The fixed core of a drone's outrunner motor carries the stator outside and the rotor's bearings inside. From the mounting face as z = 0, with the axis as datum, two 6001 bearings (12 x 28 x 8 mm) lie at z = 1 to 9 and 25 to 33; a wave washer 1.4 mm high presses the upper one from below. The stator has a 58 mm bore and lies at z = 13 to 33. Its windings start at a radius of 34 mm and reach down to z = 9. M4 screws come from below at (±26, ±28.5), and 8 mm lead sleeves at x = -36, y = -10, 0 and 10. The can turns round it at a radius of 50.4 mm, from z = 5 upward. The rotor pulls up with 265 N and the stator reacts 13 N m. We build 120 motors a year, which run outdoors.

Both bearing seats and the stator's seat must share one axis, or the air gap wanders, so this is a turned part. 6061-T6 is light and carries the windings' heat down to the mounting face.

The foot is 86 mm across and 7 thick, 2 mm under the windings, and holds the M4 threads and the lead holes. A 62 mm shoulder carries the stator at z = 13; above it the seat is 57.96 mm, which leaves 0.04 mm for the bond.

Between the bearings the bore narrows to 23 mm. The thrust presses the lower outer ring up against this step, so 265 N do not rest on glue alone. The upper ring slides on its wave washer, which takes up play and growth.

Eight holes of 11 mm are milled from above between bearings and stator. They save mass and leave about 2 mm of wall on each side. They stop 2.5 mm above the mounting face, so the foot stays closed against water.

CAD program (build123d, mm):

```python
"""Stator hub. The mounting face lies at z = HUB_Z = 45 here: heights in this program are 45 more than those from the mounting face."""

from build123d import *

LEAD_IN = 0.5  # chamfer at bores, spigots and shaft ends
CLAMP_TOP = 22
HOUSING_H = 21
MOTOR_SCREWS = [(x, y) for x in (-26, 26) for y in (-28.5, 28.5)]
LID_T = 2
PHASES = [(-36, y) for y in (-10, 0, 10)]
PHASE_HOLE = 8
LID_Z = CLAMP_TOP + HOUSING_H
HUB_Z = LID_Z + LID_T
STATOR_BORE = 58
STATOR_Z = 58
STATOR_H = 20
HUB_D, HUB_FLANGE, HUB_SHOULDER, HUB_WEB, HUB_HOLE, HUB_HOLE_R, HUB_FLOOR = 86, 7, 62, 23, 11, 21.5, 2.5
BEARING_OD = 28
BEARING_W = 8
WAVE_H = 1.4
MOTOR_TOP = STATOR_Z + STATOR_H
BEARING_Z = (HUB_Z + 1, MOTOR_TOP - BEARING_W)
BOND_PLAY = 0.04  # across a seat that takes retaining compound


def turned(*outline):
    """A half section (radius, height) to revolve about Z."""
    with BuildSketch(Plane.XZ) as sketch:
        Polygon(*outline, align=None)
    return sketch.sketch


def hub_outside():
    seat = (STATOR_BORE - BOND_PLAY) / 2  # the stator is bonded on
    return [(HUB_D / 2 - LEAD_IN, HUB_Z), (HUB_D / 2, HUB_Z + LEAD_IN), (HUB_D / 2, HUB_Z + HUB_FLANGE), (HUB_SHOULDER / 2, HUB_Z + HUB_FLANGE), (HUB_SHOULDER / 2, STATOR_Z),
            (seat, STATOR_Z), (seat, MOTOR_TOP - LEAD_IN), (seat - LEAD_IN, MOTOR_TOP)]


def hub_inside():
    """Both seats H7. The lower outer ring is bonded and takes the thrust; the upper one slides, on a wave washer."""
    seat, low, high = BEARING_OD / 2 + 0.01, BEARING_Z[0] + BEARING_W, BEARING_Z[1] - WAVE_H
    return [(seat + LEAD_IN, MOTOR_TOP), (seat, MOTOR_TOP - LEAD_IN), (seat, high), (HUB_WEB / 2, high), (HUB_WEB / 2, low), (seat, low), (seat, HUB_Z + LEAD_IN), (seat + LEAD_IN, HUB_Z)]


with BuildPart() as hub:
    revolve(turned(*hub_outside(), *hub_inside()), Axis.Z)
    with BuildSketch(Plane.XY.offset(HUB_Z + HUB_FLOOR)), PolarLocations(HUB_HOLE_R, 8):
        Circle(HUB_HOLE / 2)
    extrude(amount=MOTOR_TOP, mode=Mode.SUBTRACT)
    with BuildSketch():
        with Locations(*MOTOR_SCREWS):
            Circle(4 / 2)  # M4
        with Locations(*PHASES):
            Circle(PHASE_HOLE / 2)
    extrude(amount=MOTOR_TOP, mode=Mode.SUBTRACT)

result = hub.part
```
